Each line in a solvent bottle cap is shut by a part that turns a quarter turn in a PTFE body; 12,000 are needed a year. Distances are from the cap's axis, along the part's own. Its bore has a flat floor at 4.8 mm, vented into the bottle by a 2 mm hole, and is 6.0 mm wide from 5.3 to 13.8 mm. A 7.2 mm groove follows to 15.4 mm, then a 6.2 mm lip to the body's face at 17.5 mm. A 1.2 mm passage crosses the bore at 10.25 mm. A 2.5 mm steel lever, 20 mm long, pushed with 10 N, must stand parallel to the flow when open, 23.7 mm out, reaching 17.5 mm from the part's axis. The part must seal 5 bar without grease, stay where it is set and never come out. A collar 15 mm below its axis must lift at least 9 mm. Solvents are acetonitrile, alcohols and water; room ends at 35 mm.

Sealing and holding both come from interference, so the stem is 6.14 mm in the 6.0 mm bore. ETFE is stiffer than the PTFE round it, so the bore yields, and it resists the solvents. It is turned from rod, since moulding shrinkage would use up much of 0.14 mm.

A 1 mm lead-in starts the stem into its bore. The tip lands on the floor, which places the flow hole. That hole is 1.4 mm, 0.1 mm a side over the passage, to allow for end play. A 6.6 mm barb with a ramp in front snaps 0.2 mm a side behind the lip.

The head is 10 mm across and 10 mm long: the collar can lift 10 mm before meeting it. Its 2.45 mm blind hole grips the lever and is drilled in the same jig as the flow hole, so the two are parallel. The stem is finished last, which removes the burrs.

CAD program (build123d, mm):

```python
"""Rotor. Z runs outward from the axis of the cap; flow hole and lever lie along X."""

from math import radians, tan
from build123d import *

PORT_R = 10.25
PASSAGE_D = 1.2  # the body's passage, which the flow hole meets
SEAT_D = 6
FLOOR_R = 4.8  # the stem's tip lands on the seat's flat floor with its hole in line
CATCH_R = 13.8
CATCH_W = 1.6
STEM_D, STEM_LEAD_IN = SEAT_D + 0.14, 1  # seals and holds its setting by its interference
BARB_D, BARB_LAND = 6.6, 0.4  # catches 0.2 a side, as much as the solid lip passes whole; pressed in once, at the factory
BARB_ROOM, RAMP_ROOM = 0.25, 0.1  # the barb draws the lip's edge inward, which takes up most of the room behind it
FLOW_D = PASSAGE_D + 0.2  # the rotor's hole clears the passage over the play that is left
BARB_START_R, BARB_R = CATCH_R + RAMP_ROOM, CATCH_R + CATCH_W - BARB_ROOM
HEAD_D, HEAD_L, HEAD_R, HEAD_EDGE = 10, 10, 18.7, 0.3
LEVER_L = 20
LEVER_REACH = 17.5
LEVER_HOLE = 2.45
LEVER_MOUTH = 3.1
LEVER_FLOOR = LEVER_REACH - LEVER_L
LEVER_R = HEAD_R + HEAD_L / 2
DRILL_POINT = tan(radians(31))


def outline(*points):
    """A closed half section of (radius, z) points, to be revolved about Z, or of (x, radius) points, about X."""
    with BuildLine() as line:
        Polyline(*points, close=True)
    return Face(Wire(line.edges()))


stem, barb, head, hole, mouth = STEM_D / 2, BARB_D / 2, HEAD_D / 2, LEVER_HOLE / 2, LEVER_MOUTH / 2
with BuildPart() as rotor:
    with BuildSketch(Plane.XZ) as section:
        add(outline((0, FLOOR_R), (stem - STEM_LEAD_IN / 2, FLOOR_R), (stem, FLOOR_R + STEM_LEAD_IN),
                    (stem, BARB_START_R), (barb, BARB_R - BARB_LAND), (barb, BARB_R), (stem, BARB_R),
                    (stem, HEAD_R), (head, HEAD_R), (head, HEAD_R + HEAD_L), (0, HEAD_R + HEAD_L)))
        chamfer(section.vertices().group_by(Axis.X)[-1], HEAD_EDGE)
    revolve(axis=Axis.Z)
    with Locations(Location((0, 0, PORT_R), (0, 90, 0))):
        Hole(FLOW_D / 2)
    with BuildSketch(Plane.XY.offset(LEVER_R)):
        add(outline((LEVER_FLOOR - hole * DRILL_POINT, 0), (LEVER_FLOOR, hole), (head - mouth + hole, hole), (head + 1, mouth + 1), (head + 1, 0)))
    revolve(axis=Axis((0, 0, LEVER_R), (1, 0, 0)), mode=Mode.SUBTRACT)

result = rotor.part
```
